- Closes the back of a bench microscope's stand and carries its mains inlet. 3,000 a year.
- Datum: middle of the cover's foot, seen from behind, x to the right, y up.
- The stand's rear face is 216 mm wide at the foot, 198 mm at the top and 169 mm high; stay inside it. Its window is 156 mm wide at the foot, 148 mm at the top, and ends at y 150.
- Tapped M3 holes in the stand: x ±86, y 16 and 140.
- C14 snap-in inlet for a 2 mm panel: cut-out 27.5 x 32 mm at (42, 52), flange 31 x 36 mm. Plugs are pushed in and pulled out by hand.
- An 8 mm earth pin passes through at (-88, 44).
- An earth screw at (91, 35) stands 3.5 mm out of the stand.
- About 3 W of heat must escape. Mains wiring lies behind; the outside is wiped with 70% ethanol.

Mains parts behind a plastic wall call for a flame-retardant grade, so this is ABS V0, injection moulded. The wall is 2 mm, which is what the inlet's snaps need.

The cover is a shallow wedge, 9 mm deep at the foot and 4 mm at the top. At the earth screw that leaves almost 6 mm of hollow for its 3.5 mm.

A flat 2 mm panel over a 156 mm window would give under a plug. Four ribs run across the full width and rest on the stand's frame on both sides; two upright ones close the frame round the inlet. They are 1.3 to 1.5 mm thick, thinner than the wall, to limit sink marks on the face.

Bosses 7 mm across with 3.4 mm holes take the M3 screws down to the stand. The earth pin gets an 8.8 mm hole. Eleven upright slots, 36 x 2.5 mm, sit high, where warm air gathers. The sides have 2° of draft, the ribs 0.7°.

The model, in CadQuery:

```python
"""Rear cover."""

import math
import cadquery as cq


def sin(angle):
    return math.sin(math.radians(angle))


def cos(angle):
    return math.cos(math.radians(angle))


def tan(angle):
    return math.tan(math.radians(angle))


RIM = 9.5
REAR, REAR_LEAN = 151, 1.3
PANEL_DEPTH, PANEL_LEAN, PANEL_WALL, PANEL_SIZE = 9, 3, 2, (107.5, 98.5, 168.5)
PANEL = cq.Location(cq.Plane((REAR + PANEL_DEPTH, 0, RIM), (0, 1, 0), (cos(PANEL_LEAN), 0, sin(PANEL_LEAN))))
PANEL_SCREWS = [(x, y) for x in (-86, 86) for y in (16, 140)]
PANEL_RIB, PANEL_RIBS_X, PANEL_RIBS_Y = 1.3, (24, 60), (16, 26, 74, 88)  # they frame the inlet and rest on the stand
EARTH_PIN_AT, INLET_AT, INLET_CUT = (-88, 53), (42, 52), (27.5, 32)


def rear_x(z):
    return REAR - (z - RIM) * tan(REAR_LEAN)


def spot(place, *point):
    return (place * cq.Location(point)).toTuple()[0]


def turned(profile):
    return cq.Workplane("XZ").polyline(profile).close().revolve(360, (0, 0, 0), (0, 1, 0))


def post(x, y, z, radius, length, draft):
    """A moulded boss from its free end at z, which widens by the draft over its length; a negative length runs down."""
    return turned([(0, z), (radius, z), (radius + abs(length) * tan(draft), z + length), (0, z + length)]).translate((x, y, 0))


PIN_SEAT = cq.Location(
    cq.Plane((rear_x(EARTH_PIN_AT[1]), *EARTH_PIN_AT), (0, 1, 0), (cos(REAR_LEAN), 0, sin(REAR_LEAN)))
)
PANEL_RIM = cq.Location(
    (0, 0, -PANEL_DEPTH / cos(REAR_LEAN) * cos(PANEL_LEAN - REAR_LEAN)), (PANEL_LEAN - REAR_LEAN, 0, 0)
)


def above_rim(inset=0):
    return cq.Workplane(cq.Plane(PANEL_RIM)).workplane(offset=-inset).rect(400, 400).extrude(20)


def rear_cover_body(inset=0):
    low, high, tall = PANEL_SIZE
    corners = [
        (inset - low, inset + 0.5),
        (low - inset, inset + 0.5),
        (high - inset, tall - inset),
        (inset - high, tall - inset),
    ]
    face = cq.Sketch().polygon(corners + corners[:1]).vertices().fillet(4 - inset).reset()
    return (
        cq.Workplane("XY", origin=(0, 0, -inset))
        .placeSketch(face)
        .extrude(-PANEL_DEPTH - 2, taper=-2)
        .faces(">Z")
        .edges()
        .fillet(0.8 if inset else 1.8)
        .intersect(above_rim(inset))
    )


low, high = PANEL_RIBS_Y[0], PANEL_RIBS_Y[-1]
ribs = (
    cq.Workplane("XY", origin=(0, 0, -PANEL_DEPTH))
    .pushPoints([(0, y) for y in PANEL_RIBS_Y])
    .rect(2 * PANEL_SIZE[0], PANEL_RIB)
    .extrude(PANEL_DEPTH, taper=-0.7)
    .pushPoints([(x, (low + high) / 2) for x in PANEL_RIBS_X])
    .rect(PANEL_RIB, high - low)
    .extrude(PANEL_DEPTH, taper=-0.7)
    .intersect(rear_cover_body(1))
)

cover = rear_cover_body().cut(rear_cover_body(PANEL_WALL))
for x, y in PANEL_SCREWS:
    cover = cover.union(post(x, y, -PANEL_DEPTH, 3.5, PANEL_DEPTH - 1, 1))
cover = (
    cover.edges("%CIRCLE")
    .filter(lambda e: abs(e.Center().z + PANEL_WALL) < 0.01 and e.radius() > 3.5)  # the roots of the posts
    .fillet(0.5)
    .union(ribs)
    .intersect(above_rim())
)
for x, y in PANEL_SCREWS:
    cover = cover.cut(post(x, y, 0, 1.7, -PANEL_DEPTH, 1))

inlet = (
    cq.Workplane("XY", origin=(*INLET_AT, 0))
    .rect(*INLET_CUT)
    .extrude(-PANEL_WALL - 1)
    .edges("|Z")
    .fillet(2)  # for an IEC 60320 C14 inlet
)
earth_pin = (
    cq.Workplane("XY")
    .pushPoints([spot(PANEL.inverse * PIN_SEAT, 0, 0, PANEL_DEPTH - PANEL_WALL)[:2]])
    .circle(4.4)
    .extrude(-PANEL_WALL - 1)
)
vents = (
    cq.Workplane("XY", origin=(0, 125, 0))
    .rarray(8, 1, 11, 1)
    .slot2D(36, 2.5, 90)
    .extrude(-PANEL_WALL - 1)
)

result = cover.cut(inlet).cut(earth_pin).cut(vents)
```
